- Under a mower's chassis floor, this piece guides the sliding motor cup and locks it at the chosen cutting height.
- Datum: the floor's underside, z up, on the cup's axis; angles from the tail, seen from above.
- Cup: turned aluminium, 75 mm across, sliding 35 mm.
- A greased ring seal, 83 mm outside, lies in an open recess in the floor and must be kept in.
- The floor has pilots for 4.2 mm thread-forming screws 53 mm from the axis, at 110, 180 and 250 degrees.
- The owner turns the mower over, frees the cup with one hex key, slides it and locks it again. Nothing may come loose in the hand.
- Worst load: the mower set down on a stump, 98 N along the cup.
- The blade's top comes to z -30 at its highest.
- Wet grass, grit. 8,000 a year.

Guiding and locking can be one piece if the guide itself closes on the cup, so this is a slit ring, moulded in PA6-GF30: stiff, yet able to flex by the little it needs. Free, the bore is 75.06 mm; closing that gap takes about 0.2 mm out of a 2 mm slit.

The seal greases the cup, so friction may be only 0.1. Holding 98 N then needs 980 N of grip round the cup, or 980 / 2π = 156 N of pull in the ring. One M5 screw gives that with a light turn of the key. Two upright ribs keep the nut from turning, so that one tool is enough: one between nut and ring, and one, 3 mm thick, on the nut's outer side. A single rib over the nut, 4.2 mm from the screw's axis, couldn't be relied on: the 5.35 mm hole lets the nut drop another 0.17 mm, to 4.37 mm, while the corners of a small M5 nut reach only 4.40 mm. Between two ribs that play doesn't matter, for a nut that leaves one comes nearer the other. They are 8.2 mm apart at the screw's height, which lets in the largest nut, 8 mm across its flats, and stops the smallest, 8.79 mm across its corners. The nut goes in with two of its flats upright.

The fixing flange, 3 mm thick, runs only round the half away from the slit. Carried all the way round, it would tie the clamping half to the floor and stop it closing.

The ring is 20 mm high with a 3.8 mm wall, and its top just covers the ring seal. The bore is slightly wider at both ends, for the mould and for an easy start.

The part in FreeCAD (millimetres):

```python
"""Guide collar."""

import math
import FreeCAD as App
import Part
from FreeCAD import Vector

SIDES = (-1, 1)
WALL = 3
RIB_DRAFT = 0.6
SCREW_CLEAR = 4.6
CUP_D = 75
COLLAR_HEIGHT, COLLAR_THICK, COLLAR_SLIT, COLLAR_SCREW_R, COLLAR_ANGLES = 20, 3.8, 2, 53, (110, 180, 250)
CLAMP_X, CLAMP_Z, CLAMP_EAR, CLAMP_R = 46, -10, 9.5, 6


def tan(degrees):
    return math.tan(math.radians(degrees))


def polar(r, degrees):
    return r * math.cos(math.radians(degrees)), r * math.sin(math.radians(degrees))


def outline(points):
    points = [Vector(*p) for p in points]
    return Part.makePolygon(points + points[:1])


def along_y(profile, y0, y1):
    """A side view, given as points (x, z), drawn out from y0 to y1."""
    return Part.Face(outline((x, y0, z) for x, z in profile)).extrude(Vector(0, y1 - y0, 0))


def spun(profile, x=0, y=0):
    """The points (r, z) turned about an upright axis."""
    return Part.Face(outline((x + r, y, z) for r, z in profile)).revolve(Vector(x, y, 0), Vector(0, 0, 1), 360)


def post(x, y, tip, root, d, draft=RIB_DRAFT):
    """A round that is d across at its tip and widens toward its root."""
    return spun([(0, tip), (d / 2, tip), (d / 2 + abs(root - tip) * tan(draft), root), (0, root)], x, y)


def block(x0, x1, y0, y1, tip, root, draft=RIB_DRAFT):
    """A rib or pad of these sizes at its tip, which widens toward its root."""
    (x0, x1), (y0, y1) = sorted((x0, x1)), sorted((y0, y1))
    return Part.makeLoft([outline([(x0 - g, y0 - g, z), (x1 + g, y0 - g, z), (x1 + g, y1 + g, z), (x0 - g, y1 + g, z)])
                          for z, g in ((tip, 0), (root, abs(root - tip) * tan(draft)))], True, True)


def clamp_hole():
    return Part.makeCone(2.9, 2.66, 24, Vector(CLAMP_X, -12, CLAMP_Z), Vector(0, 1, 0))


def screw_tab(angle):
    """A round-ended tab, 13 wide, that reaches out around a screw."""
    r0, r1, half = COLLAR_SCREW_R - 10, COLLAR_SCREW_R, 13 / 2
    a, b, c, d = Vector(r0, -half, 0), Vector(r1, -half, 0), Vector(r1, half, 0), Vector(r0, half, 0)
    wire = Part.Wire([
        Part.LineSegment(a, b).toShape(),
        Part.Arc(b, Vector(r1 + half, 0, 0), c).toShape(),
        Part.LineSegment(c, d).toShape(),
        Part.LineSegment(d, a).toShape(),
    ])
    tab = Part.Face(wire).extrude(Vector(0, 0, -WALL))
    return tab.rotated(Vector(0, 0, 0), Vector(0, 0, 1), angle)


def make_guide_collar():
    """A slit collar under the floor; z = 0 is the floor's underside."""
    bore, low, slit = CUP_D / 2 + 0.03, -COLLAR_HEIGHT, COLLAR_SLIT / 2
    outer = bore + COLLAR_THICK
    collar = post(0, 0, low, 0, 2 * outer)
    flange = Part.makeCylinder(outer + 4, WALL, Vector(0, 0, -WALL), Vector(0, 0, 1), 180)
    flange = flange.rotated(Vector(0, 0, 0), Vector(0, 0, 1), 90)
    flange = flange.multiFuse([screw_tab(angle) for angle in COLLAR_ANGLES]).removeSplitter()
    collar = collar.fuse(flange).removeSplitter()

    side_view = [(30, 1), (30, CLAMP_Z), (CLAMP_X - 7, CLAMP_Z), (CLAMP_X - 2.5, CLAMP_Z - 5.3), (CLAMP_X + 3, CLAMP_Z - 5.3),
                 (CLAMP_X + 9, CLAMP_Z), (CLAMP_X + 9, 1)]
    ears = block(bore - 2, CLAMP_X + CLAMP_R, -slit - CLAMP_EAR, slit + CLAMP_EAR, CLAMP_Z - CLAMP_R, 0).common(along_y(side_view, -20, 20))
    collar = collar.fuse(ears).removeSplitter()
    nut = 4.1 + CLAMP_R * tan(RIB_DRAFT)  # from the screw's axis to each rib's tip; leaves 8.2 between the ribs at the screw's height
    ribs = ((bore - 1, CLAMP_X - nut), (CLAMP_X + nut, CLAMP_X + nut + WALL))
    collar = collar.multiFuse([block(x0, x1, slit, slit + CLAMP_EAR + 4.5, CLAMP_Z - CLAMP_R, 0).common(along_y(side_view, -20, 20))
                               for x0, x1 in ribs]).removeSplitter()  # keep the nut from turning

    for side in SIDES:
        collar = collar.cut(block(outer - 0.8, CLAMP_X + 3, side * (slit + 2.4), side * (slit + CLAMP_EAR - 2.4), CLAMP_Z + 4.5, 0))
    collar = collar.cut(spun([(0, low), (bore + 0.7, low), (bore + 0.1, low + 0.7), (bore, low / 2), (bore + 0.1, -0.4), (bore + 0.5, 0), (0, 0)]))
    collar = collar.cut(block(30, 70, -slit, slit, 0, low))
    collar = collar.cut(clamp_hole())
    for angle in COLLAR_ANGLES:
        x, y = polar(COLLAR_SCREW_R, angle)
        collar = collar.cut(Part.makeCylinder(SCREW_CLEAR / 2, 3 * WALL, Vector(x, y, -1.5 * WALL)))
    return collar.removeSplitter()


result = make_guide_collar()
Part.show(result)
```
